An anodised aluminium tube, 72 mm in outside diameter, stands upright on the outboard end of a sea-bed anchor, where it is the first thing to scrape along a ship's rail. We want a scuff shield for its outward face. The tube is 284 mm long, and a head of the same diameter is screwed into its top. Two shields are fitted to each tube, centred 92 and 256 mm above its lower end, and each should cover at least 50 mm of height and 120° of the circumference. A cable tie 4.8 mm wide passes over the lower one, 102 mm above the same end, so the shield may add no more than 0.5 mm to the radius. There is no load beyond scraping. It spends about 60 days in sea water and is not recovered; we use 100 a year.

Scraping wants a hard skin, and the tie allows hardly any thickness. A strip of 316 just 0.3 mm thick gives both. In sea water 316 can pit under the tie and along the edges of the glue, but the shield's work is done once the anchor is over the rail.

It is laser-cut and rolled to the tube's 36 mm radius, so it lies flat without being forced. At 56 mm high and 130° round it covers the asked area with a few millimetres over for placing it by hand. The upper one ends flush with the tube's top, so it may sit up to 3 mm low but not high, or it would be glued across the joint with the head.

Its four corners are rounded to 3 mm, since square ones in steel this thin cut hands and catch on the rail. This costs none of the asked area, which begins 3 mm in from each edge. All edges are deburred after cutting, since the tie is pulled tight across two of them.

There are no holes, since drilling the pressure tube for screws is out of the question; the strip is glued. The glue also keeps the stainless steel off the aluminium, which would otherwise corrode at any scratch in its anodising.

The model, in CadQuery:

```python
"""Band. The z axis is the tube's; z = 0 is the band's lower edge, 64 or 228 mm above the tube's lower end."""

import cadquery as cq

TUBE_D = 72
BAND_T = 0.3
BAND_H = 56
BAND_ARC = 130
BAND_CORNER = 3  # square corners would cut hands and catch on the rail

band = (
    cq.Workplane("XZ")
    .moveTo(TUBE_D / 2, 0)
    .rect(BAND_T, BAND_H, centered=False)
    .revolve(BAND_ARC, (0, 0, 0), (0, 1, 0))
    .edges("%LINE and (not |Z)")  # the shortest edges run through the thickness, one at each corner
    .fillet(BAND_CORNER)
)
# All edges are deburred

result = band
```
